- The hinge pin of a wheel arm under a mobile robot; the arm rocks 6° each way on it.
- Clevis: 50.8 mm over its cheeks, with a slot of 34.05 mm between them and 10 mm reamed bores.
- Arm: two polymer bushes of 10 mm bore, each 12 mm long, their middles 21.75 mm apart.
- It goes in from the outer side only and must come out again for service, without a press.
- In the robot, a post between bottom plate and deck stands 1.5 mm outside its head. The arm is pinned to its clevis on the bench, before both go in from above.
- Load with the robot full: 450 N across the pin, and 25 N m that tries to tilt it in the clevis. Double both for bumps.
- Wet floors and cleaning agents.
- 400 a year.

Bending decides the strength. The cheeks' middles lie 42.4 mm apart, so on a bump the worse one carries 50 / 0.0424 + 450 = 1,630 N. Over the 10.3 mm to the bush's middle that is 16.8 N m, or about 170 MPa in a 10 mm pin. Annealed 303 yields at roughly 240 MPa, turns freely and doesn't rust in floor water.

The shank is 9.96 mm, a sliding fit in bushes and clevis, so it pushes out by hand on the bench. In the robot the post stops it after 1.5 mm: for service, the deck comes off and the arm is lifted out with its clevis first. A 14 mm head, 2 mm thick, stops it on the outer cheek. At the other end a groove of 8 mm diameter takes a standard E-clip. It starts 51 mm from the head, 0.2 mm past the clevis, so the clip always finds its groove and the pin has little end play. The tip is chamfered to find the second bush, and its centre hole supports the bar in the lathe.

CAD program (FreeCAD, mm):

```python
"""Pivot pin."""

import math

import FreeCAD as App
import Part
from FreeCAD import Vector

PIVOT_D = 10
CENTRE_HOLE = 2.5
CLEVIS_W = 50.8
SHOCK_PIN_D = 8
CLIPS = {PIVOT_D: (8, 16, 1), SHOCK_PIN_D: (7, 14, 0.9)}  # DIN 6799: groove, outside, thickness


def turned(*points):
    """A solid of revolution about z, from its (radius, z) outline."""
    outline = [Vector(r, 0, z) for r, z in points]
    face = Part.Face(Part.makePolygon(outline + outline[:1]))
    return Part.makeSolid(face.revolve(Vector(0, 0, 0), Vector(0, 0, 1), 360))


def pin_outline(d, grip):
    """A headed pin with an E-clip's groove and a centre hole; its head bears on z = 0."""
    groove, _, width = CLIPS[d]
    r, start = (d - 0.04) / 2, grip + 0.2
    return [(0, 2), (d / 2 + 1.5, 2), (d / 2 + 2, 1.5), (d / 2 + 2, 0), (r, 0), (r, -start), (groove / 2, -start), (groove / 2, -start - width - 0.1),
            (r, -start - width - 0.1), (r, -start - 3), (r - 0.6, -start - 3.6), (CENTRE_HOLE * math.tan(math.radians(30)), -start - 3.6), (0, CENTRE_HOLE - start - 3.6)]


def make_pivot_pin():
    return turned(*pin_outline(PIVOT_D, CLEVIS_W))


result = make_pivot_pin()
Part.show(result)
```
